Design the turning output face of a slow robot joint, the piece that the next link bolts to. Depths are from that face inwards, on the joint's axis.

- **Shaft:** 50 mm across, ends at depth 9. It has eight M4 threads on 38 mm every 45° from 0°, and a 3 mm dowel at 22.5° on the same circle, standing 3 high.
- **Bearings:** the inner ring, 50 × 54 mm, ends at depth 11 with a ground shim of about 0.5 on it. Your part must press that ring and nothing else.
- **Housing:** stands still, up to depth 5.5. A dust seal with a 53.8 mm lip rubs at depth 6.6 to 7.
- **Link:** a 66 mm bore reaches 4 down over the rim. Twelve M3 screws enter 5 mm on a 59 mm circle, every 30° from 0°, and two 3 mm dowels locate it at 15° and 195°.

Peak torque is 70 Nm, tilt 50 Nm. Six a year.

This piece does three jobs at once: it drives the link, closes the bearing preload and gives the seal a surface. All three must run true, so it is turned from 7075-T6 and then drilled.

The rim is 65.95 across and 5 thick, the full depth of the M3 threads, and clears the housing by 0.5 mm. Two pressed dowels locate the link.

Below it a 54 mm hub carries the seal's lip with 0.1 mm of squeeze all round. The hub ends in a ring, 50.03 bore, that slips over the shaft and bears on the shim. At 54 mm it covers the inner ring and no more.

Eight M4 screws in counterbores 4.3 deep pull the hub onto the shaft. Peak torque asks 70 / 0.019 / 8 = 460 N of friction at each, and the dowel fixes the angle. A 26 mm recess takes out weight but leaves a 1.5 mm floor, which keeps dust out.

The model, in CadQuery:

```python
"""Large output flange. z runs outwards along the joint's axis and the output face lies at z = 40, so a depth is 40 - z."""

from math import cos, radians, sin
import cadquery as cq

CLEAR = {1.6: 1.8, 2: 2.4, 2.5: 2.9, 3: 3.4, 4: 4.5, 5: 5.5, 6: 6.6, 8: 9}  # ISO 273 medium
HEAD = {1.6: 3, 2: 3.8, 2.5: 4.5, 3: 5.5, 4: 7, 5: 8.5, 6: 10, 8: 13}  # ISO 4762
SLIP = 0.03  # taken off a pilot, or added to a dowel's free hole
GRIP = 0.02  # taken off the hole that a dowel is pressed into
RIM_PLAY = 0.05  # taken off an output flange's rim
LEAD = 0.4  # lead-in chamfers
BEARING_W = 6
SHIM_GAP = 0.5
LINK_SCREWS, DOWEL_ANGLES = 12, (15, 195)

face, flange_d, flange_t = 40, 66, 5
link_pcd, link_m, dowel = 59, 3, 3
bearing_d, ring_t, bearing_z = 50, 2, 17
shaft_pcd, shaft_m, shaft_screws, recess_d = 38, 4, 8, 26

nut_z = bearing_z + 2 * BEARING_W
shaft_top = nut_z + 2
flange_z = face - flange_t
inner_land = bearing_d + 2 * ring_t  # shoulders touch one bearing ring only
hub, floor = nut_z + SHIM_GAP, shaft_top + 1.5


def ring(pcd, angles):
    """Points on a bolt circle at the given angles."""
    return [(pcd / 2 * cos(radians(a)), pcd / 2 * sin(radians(a))) for a in angles]


flange_outline = [
    (0, shaft_top),
    ((bearing_d + SLIP) / 2, shaft_top),
    ((bearing_d + SLIP) / 2, hub),
    (inner_land / 2, hub),
    (inner_land / 2, flange_z),
    ((flange_d - RIM_PLAY) / 2, flange_z),
    ((flange_d - RIM_PLAY) / 2, face),
    (recess_d / 2, face),
    (recess_d / 2, floor),
    (0, floor),
]

part = cq.Workplane("XZ").polyline(flange_outline).close().revolve(360, (0, 0, 0), (0, 1, 0))

# rim's underside, hub's end, then the output face
part = part.edges(cq.selectors.RadiusNthSelector(-1)).edges("<Z").chamfer(0.3)
part = part.faces("<Z").edges().chamfer(0.3)
part = part.faces(">Z").edges().chamfer(LEAD)

result = (
    part.copyWorkplane(cq.Workplane("XY", origin=(0, 0, face)))
    .polarArray(shaft_pcd / 2, 0, 360, shaft_screws)
    .cboreHole(CLEAR[shaft_m], HEAD[shaft_m] + 1, shaft_m + 0.3)
    .polarArray(link_pcd / 2, 0, 360, LINK_SCREWS)
    .hole(link_m)
    .pushPoints(ring(link_pcd, DOWEL_ANGLES))
    .hole(dowel - GRIP)
    .pushPoints(ring(shaft_pcd, [180 / shaft_screws]))
    .hole(dowel + SLIP)
)
```
